- Shuts a toy's gearbox, holds the front ends of its shafts and carries a small lamp board. 200,000 a year.
- Datum: motor axis; x across, z up, d into the case from its rim; mm.
- Gear shafts, 2 mm, fixed: (0, -10), (8.9, -14.5), (11.2, -24.8); ends at d = -1.6, -0.4, 2.9; wheel fronts at 0.3, 3.2, 6.6.
- First wheel: 15.7 across, 1.9 thick, gate scar 0.5 proud at radius 3.4.
- Second wheel: 15.7 across, 2 thick.
- Output shaft, 2 mm, turning: (0, -27.5), end at d = -0.4, collar at 4.
- Motor pinion's 3.8 mm nose reaches d = -3.2.
- Case's rim: corners (-11.5, -39), (21.8, -39), (21.8, -13), (6, 5), (-5.5, 5), (-11.5, -5). Screw lugs, 4.6 across, rise 0.6 above it at (0, 5.9), (-9.9, -37.4), (21.1, -32.5).
- Board, 1 thick, its back at d = -3.6; its 2.3 x 8 screws at (-5, -23.5), (15, -23.5).
- Tooth force on the last wheel: 8 N.

The cover's main task is to keep four shafts at their centres, so one ABS moulding carries all the seats and no separate bushes are needed. The plate is 1.6 mm thick.

The wheels lie at different depths. Each gear's seat is a 3.9 mm boss that ends 0.2 mm short of its wheel, which sets the end play. Fixed shafts sit in 2.05 mm holes; the turning one has 2.15. The second seat would pass only 0.2 mm from the first wheel's teeth, so its side is cut back.

A ring groove 0.6 mm deep lets the first wheel's gate scar pass, and a 4.6 mm hole clears the pinion's nose.

The case's lugs enter the cover by 0.6 mm and locate it before the three screws go in. Two posts hold the board off the plate. They also run inward, because the plate alone is too thin for an 8 mm screw.

The model, in OpenSCAD:

```openscad
// Gearbox cover. Here the motor axis is at x = 0, z = 105, and the case's rim at y = -21.2, so d = y + 21.2.

$fn = 96;
eps = 0.01;

RIB_DRAFT = 0.6;  // degrees, on ribs and bosses
GATE_RELIEF = 0.6;  // room for the scar of a gate, which stands up to 0.5 proud
PLAY = 0.2;  // across a socket, and at each face of a gear
SHAFT_PLAY = 0.15;
PILOT_D = 1.84;
CLEAR_D = 2.6;
BOSS_D = 4.6;
MODULE = 0.5;
PINION_TEETH = 10;
WHEEL_TEETH = [30, 30, 32, 36];
MOTOR_AT = [0, 105];
CRANK_AT = [0, 77.5];
SECOND_GEAR_WAY = -27;  // degrees, from the first gear
PINION_NOSE_D = 3.8;
GEAR_Y = [[-20.9, -19, -16], [-18, -16, -11.6], [-14.6, -12.2, -6.8]];  // front, back of the wheel, back of the pinion; between two wheels is room for a gate scar and the play of both
GEAR_GATE_R = 3.4;  // from a wheel's axis to its gate
GATE_GROOVE_W = 2.6;  // the groove in the cover that the first wheel's gate scar runs in
SHAFT_D = 2;
SHAFT_FRONT = [-22.8, -21.6, -18.3];
OUTPUT_SHAFT_Y = [-21.6, -1.2];
COLLAR_Y = [-17.2, -16.2];
GEARBOX = [[-11.5, 66], [21.8, 66], [21.8, 92], [6, 110], [-5.5, 110], [-11.5, 100]];
GEARBOX_SCREWS = [[0, 110.9], [-9.9, 67.6], [21.1, 72.5]];
COVER_Y = [-22.8, -21.2];
CHEST_BOARD_Y = -24.8;
CHEST_BOARD_Z = 87.5;
CHEST_BOARD_SCREWS = [[-5, -6], [15, -6]];

function polar(centre, radius, degrees) = centre + radius * [cos(degrees), sin(degrees)];

function bearing(a, b) = atan2(b[1] - a[1], b[0] - a[0]);

function centres(k) = MODULE * (PINION_TEETH + WHEEL_TEETH[k]) / 2;

// The point ra from a and rb from b, on the left of the way from a to b.
function meeting(a, ra, b, rb) =
    let (d = norm(b - a))
    polar(a, ra, bearing(a, b) + acos((ra * ra + d * d - rb * rb) / (2 * ra * d)));

module outline(points, corner) {
    offset(r = corner) offset(delta = -corner) polygon(points);
}

module disc(centre, d) {
    translate(centre) circle(d = d);
}

// A prism of an outline (x, z) in the front view.
module along_y(start, stop) {
    translate([0, max(start, stop), 0])
        rotate([90, 0, 0])
            linear_extrude(height = abs(stop - start)) children();
}

// A round post on the z axis, d across at its tip and wider toward its root.
module peg(d, tip, root, draft = RIB_DRAFT) {
    rotate_extrude()
        polygon([[0, tip], [d / 2, tip], [d / 2 + abs(root - tip) * tan(draft), root], [0, root]]);
}

module to_back(x, y, z) {
    translate([x, y, z]) rotate([-90, 0, 0]) children();
}

module to_front(x, y, z) {
    translate([x, y, z]) rotate([90, 0, 0]) children();
}

module pilot(depth, d = PILOT_D) {
    rotate_extrude()
        polygon([
            [0, 0.5], [d / 2 + 0.25, 0.5], [d / 2 + 0.25, 0], [d / 2, -0.4],
            [d / 2 - (depth - 0.4) * tan(RIB_DRAFT), -depth], [0, -depth]
        ]);
}

FIRST_GEAR = polar(MOTOR_AT, centres(0), -90);
SECOND_GEAR = polar(FIRST_GEAR, centres(1), SECOND_GEAR_WAY);
GEAR_AT = [FIRST_GEAR, SECOND_GEAR, meeting(SECOND_GEAR, centres(2), CRANK_AT, centres(3))];
LUG_SPIGOT = 0.6;  // the screw lugs enter the cover so far
GEAR_BOSS_D = 3.9;
BOARD_POSTS = [for (at = CHEST_BOARD_SCREWS) [at[0], CHEST_BOARD_Z + at[1]]];
LUG_SEAT_Y = COVER_Y[0] - 0.2;
COVER_EAR_D = 7;
BOARD_POST_END = CHEST_BOARD_Y + 7.3;

front = COVER_Y[0];
back = COVER_Y[1];
seats = [
    for (i = [0:2]) [GEAR_AT[i], SHAFT_FRONT[i] - 0.1, GEAR_Y[i][0] - PLAY],
    [CRANK_AT, OUTPUT_SHAFT_Y[0] - 0.2, COLLAR_Y[0] - 0.5]
];  // place, floor, mouth

module body() {
    along_y(back, front)
        difference() {
            union() {
                outline(GEARBOX, 4);
                for (at = GEARBOX_SCREWS) disc(at, COVER_EAR_D);
            }
            disc(MOTOR_AT, PINION_NOSE_D + 0.8);
        }

    for (at = GEARBOX_SCREWS)
        along_y(LUG_SEAT_Y, front + eps) disc(at, 6);

    // a socket deeper than the cover gets a closed end in front of it
    for (s = seats)
        to_back(s[0][0], 0, s[0][1])
            peg(GEAR_BOSS_D, s[2], s[1] < front ? s[1] - 1 : front + 0.5);

    for (at = BOARD_POSTS, tip = [CHEST_BOARD_Y, BOARD_POST_END])
        to_back(at[0], 0, at[1]) peg(BOSS_D, tip, (front + back) / 2);
}

difference() {
    body();

    // the second seat clears the first wheel
    along_y(back, 0)
        intersection() {
            disc(FIRST_GEAR, MODULE * (WHEEL_TEETH[0] + 3.2));
            disc(SECOND_GEAR, 6);
        }

    along_y(back + eps, back - GATE_RELIEF)
        difference() {
            disc(FIRST_GEAR, 2 * GEAR_GATE_R + GATE_GROOVE_W);
            disc(FIRST_GEAR, 2 * GEAR_GATE_R - GATE_GROOVE_W);
        }

    for (s = seats)
        along_y(s[1], 0) disc(s[0], SHAFT_D + (s[0] == CRANK_AT ? SHAFT_PLAY : 0.05));

    for (at = GEARBOX_SCREWS) {
        along_y(back - LUG_SPIGOT, 0) disc(at, BOSS_D + PLAY);
        along_y(-30, -1) disc(at, CLEAR_D);
    }

    for (at = BOARD_POSTS)
        to_front(at[0], CHEST_BOARD_Y, at[1]) pilot(8);
}
```
